Both ends of a sweeping steel beam, a hollow section of 80 x 100 mm with 4 mm walls and 8 mm corners, must be closed against wood dust, and one of the closures also takes the drive. There a lug 60 mm wide is welded on, from 26.5 to 51.5 mm above the beam's underside, and a connecting rod pushes and pulls it with 2 kN along a line 64 mm above the underside, up to 189 times a minute. With 150 machines a year, 300 closures are needed.

The lug meets the closure between the tube's walls, so the plate has to bring the rod's force out to them. I use 10 mm S235, laser cut to the tube's own outline of 80 x 100 mm with 8 mm corners and welded on.

The rod acts 25 mm above the lug's middle. That adds 2,000 x 25 = 50 N m, or 2 kN at each of the lug's upper and lower seams, so the upper one carries up to 3 kN. The lug ends 6 mm from each side wall. If half of its height carries the load over that gap, bending is about 1,500 x 6 / (12.5 x 10² / 6) = 43 N/mm². The same sum for a 4 mm plate, as thick as the tube, gives 270 N/mm², above the steel's yield point.

The other end only needs a lid, but using the same plate there saves a second part.

CAD program (CadQuery, mm):

```python
"""Beam end."""

import cadquery as cq

BEAM_TUBE = (80, 100)
BEAM_END = 10

result = (
    cq.Workplane("XY")
    .box(BEAM_END, *BEAM_TUBE, centered=(True, True, False))
    .edges("|X")
    .fillet(8)
)
```
